- It connects a gear motor to a track sprocket made of two discs, and carries both.
- Datum: outer face of the chassis wall, measured outward along the shaft.
- The motor shaft is 5 mm across and ends at 13 mm. Its flat, 2 mm from the axis, runs from 2 mm to the end. The motor's boss stands 0.5 mm out of the wall and doesn't turn.
- Inner disc: from 16.7 to 18.7 mm. Its hole is 12.3 mm across, with a flat 5.15 mm from the axis that takes the drive.
- Outer disc: its inner face is at 35.7 mm; it has a 4.3 mm hole for an M4 x 10 screw from outside.
- Torque: 0.35 N m, both ways.
- The sprocket must come off while the coupling stays on the shaft. 2,000 a year.

The two discs fix the outer end at 35.7 mm. I start 1.5 mm from the wall, which clears the motor's boss by 1 mm, so the coupling is 34.2 mm long.

It is 12 mm bar of aluminium 6061-T6, bored and tapped on the lathe. The 5 mm bore is 13 mm deep and takes 11.5 mm of shaft. An M3 set screw, 5 mm from the inner end, presses on the shaft's flat.

From 14.7 mm along the coupling to its outer end a flat is milled 5 mm from the axis. It begins 0.5 mm before the inner disc, so the disc slides on from outside and is driven there. The flat's edge is 3.3 mm from its middle, so 0.35 N m presses on it with about 106 N.

The outer end is tapped M4, 10 mm deep, for a screw that reaches 8 mm in. Taking out that screw frees the whole sprocket and leaves the coupling in place.

CAD program (FreeCAD, mm):

```python
"""Coupling. Its inner end is on z = 0, 1.5 mm out from the chassis wall's outer face; z points outward along the shaft."""

import math
import FreeCAD as App
import Part
from FreeCAD import Vector

SHEET = 2
WHEEL_POST_L = 17
WHEEL_W = WHEEL_POST_L + 2 * SHEET
BEARING_W = 3
BEARING_FLANGE_W = 0.6
BEARING_PROUD = BEARING_W - BEARING_FLANGE_W - SHEET
AXLE_L = 13.3
COUPLING_D, COUPLING_FLAT, COUPLING_GAP, SET_SCREW_AT = 12, 5, 1.5, 5
COUPLING_BORE_L, COUPLING_THREAD_L = 13, 10
THRUST_T = 1
FRAME_HALF = 75.5
SHAFT_D = 5
ARM_X = FRAME_HALF + THRUST_T
WHEEL_X = ARM_X + SHEET + AXLE_L + BEARING_PROUD  # inner face of the sprocket's inner disc, from the middle of the chassis; the wall's outer face is at FRAME_HALF
COUPLING_X = FRAME_HALF + COUPLING_GAP
COUPLING_FLAT_FROM = WHEEL_X - COUPLING_X - 0.5
COUPLING_L = WHEEL_X + WHEEL_W - SHEET - COUPLING_X


def tapped_hole(d, pitch, depth):
    """A blind tapped hole down from z = 0: thread at its major diameter, tap drill three pitches deeper, drill point."""
    core, floor = (d - pitch) / 2, depth + 3 * pitch
    down = Vector(0, 0, -1)
    thread = Part.makeCylinder(d / 2, depth, Vector(0, 0, 0), down)
    tap_drill = Part.makeCylinder(core, floor - depth, Vector(0, 0, -depth), down)
    point = Part.makeCone(core, 0, core * math.tan(math.radians(31)), Vector(0, 0, -floor), down)
    return thread.multiFuse([tap_drill, point])


coupling = Part.makeCylinder(COUPLING_D / 2, COUPLING_L)
coupling = coupling.makeChamfer(0.4, [e for e in coupling.Edges if isinstance(e.Curve, Part.Circle)])
coupling = coupling.cut(Part.makeBox(COUPLING_D, COUPLING_D, COUPLING_L, Vector(COUPLING_FLAT, -COUPLING_D / 2, COUPLING_FLAT_FROM)))

# reamed for the 5 mm motor shaft, with the drill's point beyond
drill, floor = SHAFT_D / 2 - 0.1, COUPLING_BORE_L + 0.6
bore = Part.makeCylinder(SHAFT_D / 2, COUPLING_BORE_L).multiFuse([
    Part.makeCylinder(drill, floor - COUPLING_BORE_L, Vector(0, 0, COUPLING_BORE_L)),
    Part.makeCone(drill, 0, drill * math.tan(math.radians(31)), Vector(0, 0, floor)),
])
coupling = coupling.cut(bore)

coupling = coupling.cut(tapped_hole(4, 0.7, COUPLING_THREAD_L).translated(Vector(0, 0, COUPLING_L)))
coupling = coupling.cut(Part.makeCylinder(1.5, COUPLING_D, Vector(0, 0, SET_SCREW_AT), Vector(1, 0, 0)))  # M3 set screw

result = coupling.removeSplitter()
Part.show(result)
```
